The working depth of a hoe unit is set by raising or lowering a 200 mm gauge wheel, and this upright carries the wheel's fork in the unit's frame. Taking the frame's 8 mm depth pin as datum, two guide plates, each 8 mm thick with a 41 mm square window, sit 42 mm above and below it, and in the middle setting the fork's top is 176 mm below and the wheel's axle 298 mm below. Seven settings over 78 mm are wanted. The wheel bears up to 600 N upward and is knocked back with 300 N at its axle, in wet soil; 40 a year.

A square upright cannot turn in a square window, so the wheel stays straight without a key. I use 40 mm square tube of S235 with a 3 mm wall, sawn to 260 mm and drilled. The fork is welded to its lower end. That closes the tube's foot, while its top is open and the lowest pin hole is 137 mm up, so without a drain the stem would hold 133 mm of water, which would rust it from within and might split it in frost. One more 8.5 mm hole therefore goes through one side wall only, 10 mm above the lower end. There it stays clear of the weld, and the water left below it is less than 6 mm deep and has room to freeze.

With the wheel at its lowest, the axle is 291 mm below the lower guide. The knock then gives 300 · 291 = 87 Nm, and 4,660 mm³ holds that at 19 MPa. Mild steel is plenty.

Seven holes of 8.5 mm go through both walls, 13 mm apart. That spreads the settings over 78 mm and leaves 4.5 mm of metal between holes. The pin presses on two walls with 600 / (2 · 8 · 3) = 12.5 MPa.

The length comes from the lowest setting. There the top of the tube still fills 7 of the upper guide's 8 mm, so both guides hold it in every hole.

The model, in FreeCAD:

```python
"""Gauge stem, about the middle of its length, z up and x along the depth pin, which lies at z = 46 in the middle setting. DEPTH_Z and GAUGE_TOP are the heights of pin and fork top above the wheel's foot in that setting."""

import FreeCAD as App
import Part
from FreeCAD import Vector

X = Vector(1, 0, 0)
GAUGE_TOP = 222
STEM = (40, 40, 3)
STEM_LENGTH = 260
DEPTH_Z = 398
DEPTH_STEP = 13


def rounded(w, h, length, r):
    """A bar along z, centred on the origin, with rounded long edges."""
    bar = Part.makeBox(w, h, length, Vector(-w / 2, -h / 2, -length / 2))
    return bar.makeFillet(r, [e for e in bar.Edges if abs(e.CenterOfMass.z) < 1e-6])


def pierce(shape, d, places, reach=8):
    """Round holes along x that reach this far to both sides of their places; the pin's go through both walls, the drain through one."""
    return shape.cut([Part.makeCylinder(d / 2, 2 * reach, place - X * reach, X) for place in places])


def box_tube(section, length):
    """Hollow section, centred on the XY plane, with corners of twice the wall."""
    w, h, wall = section
    return rounded(w, h, length, 2 * wall).cut(rounded(w - 2 * wall, h - 2 * wall, length, wall))


stem = box_tube(STEM, STEM_LENGTH)
stem = pierce(stem, 8.5, [Vector(0, 0, DEPTH_Z - GAUGE_TOP - STEM_LENGTH / 2 + k * DEPTH_STEP) for k in range(-3, 4)], STEM[0])
stem = pierce(stem, 8.5, [Vector(STEM[0] / 2, 0, 10 - STEM_LENGTH / 2)])  # drain, just above the fork's weld

result = stem
Part.show(result)
```
